- Turns a toothed arm that lifts a roof vent's lid. It must hold the lid when the hand lets go.
- Datum: middle of the worm, z up along the axis.
- Sector: 20 teeth to the full circle, module 1.5, 25-degree flanks, 3 mm thick, centre 23.75 mm from the axis at z 0. One tooth for each turn. The teeth lean 4.9 degrees, to suit a right-hand thread.
- Moulded housing: thrust faces at z ±7, room for the worm 20.6 mm across. Bores of 5 mm above, out to z 10.9, and 8 mm below, to z -19.
- Drive: a plastic socket, 8 mm round with flats 6 mm apart at its floor, widening to 8.6 and 6.6 mm at its mouth. It reaches from z -19.7 to -55.5 on the thinnest roof and sits up to 25 mm lower on thicker ones.
- 1.5 N m of torque, 740 N of thrust, grease, -20 to 70 °C.
- Yearly need: 40,000.

Holding the lid fixes the worm's diameter. With a 17.5 mm pitch diameter and a 4.71 mm lead, the lead angle is 4.9 degrees, so friction above about 0.08 locks it. At 12 mm it would be 7.1 degrees and need about 0.11.

The spindle is turned in one piece from free-cutting steel 11SMnPb30. The worm is case-hardened against wear and the part is zinc-plated. The thread is 20 mm outside and 12 mm long, with chamfered ends so it runs out bluntly.

Journals of 7.8 and 4.8 mm leave 0.2 mm in the moulded bores. Thrust faces 13.9 mm apart leave 0.1 mm of end play, plus the housing's draft.

The shaft runs down to z -55, with flats 5.8 mm apart over 35.5 mm. The socket overlaps them by 35 mm on the thinnest roof and 10 mm when it sits 25 mm lower.

The model, in FreeCAD:

```python
"""Worm spindle."""

from math import pi, radians, tan

import FreeCAD as App
import Part
from FreeCAD import Vector

MODULE = 1.5
PRESSURE = 25
ADDENDUM = 1.25
DEDENDUM = 1.6
WORM_PITCH_D, WORM_L, WORM_GAP = 17.5, 12, 1  # the gap at the thread's root leaves 0.14 of backlash
WORM_CHAMFER = 3.2, 2.2  # across and along: the thread runs out bluntly
WORM_D, WORM_ROOT_D, LEAD = WORM_PITCH_D + 2 * ADDENDUM, WORM_PITCH_D - 2 * DEDENDUM, pi * MODULE
THRUST_D, THRUST_Z, TIP_D, TIP_Z = 12, 7, 5, 11
SHAFT_D = 8
SHAFT_Z = -55
FLATS = 6
FLATS_L = 35.5
JOURNAL_PLAY, END_PLAY = 0.2, 0.1  # the worm runs in moulded halves, whose draft adds to its end play

root, rim, half, start, (across, along) = WORM_ROOT_D / 2, WORM_D / 2, WORM_L / 2, -2.5 * LEAD, WORM_CHAMFER
out = rim + 0.2
wide = WORM_GAP / 2 + (out - root) * tan(radians(PRESSURE))


def polygon_xz(points):
    points = [Vector(x, 0, z) for x, z in points]
    return Part.makePolygon(points + points[:1])


turns = Part.makeLongHelix(LEAD, 5 * LEAD, root, 0)
profile = polygon_xz([(root, -WORM_GAP / 2), (out, -wide), (out, wide), (root, WORM_GAP / 2)])
groove = Part.Wire(turns).makePipeShell([profile], True, True)

thrust_z = THRUST_Z - END_PLAY / 2
thrust = Part.makeCylinder(THRUST_D / 2, 2 * thrust_z, Vector(0, 0, -thrust_z))
tip = Part.makeCylinder((TIP_D - JOURNAL_PLAY) / 2, TIP_Z)
shaft = Part.makeCylinder((SHAFT_D - JOURNAL_PLAY) / 2, -SHAFT_Z, Vector(0, 0, SHAFT_Z))
flat_y = (FLATS - JOURNAL_PLAY) / 2
flats = [
    Part.makeBox(SHAFT_D, SHAFT_D, FLATS_L, Vector(-SHAFT_D / 2, y, SHAFT_Z))
    for y in (-flat_y - SHAFT_D, flat_y)
]

section = polygon_xz(
    [(0, -half), (rim - across, -half), (rim, along - half), (rim, half - along), (rim - across, half), (0, half)]
)
worm = Part.Face(section).revolve(Vector(0, 0, 0), Vector(0, 0, 1), 360)
worm = worm.fuse(thrust).fuse(tip).fuse(shaft)
for flat in flats:
    worm = worm.cut(flat)
worm = worm.cut(groove.translated(Vector(0, 0, start)))

result = worm
Part.show(result)
```
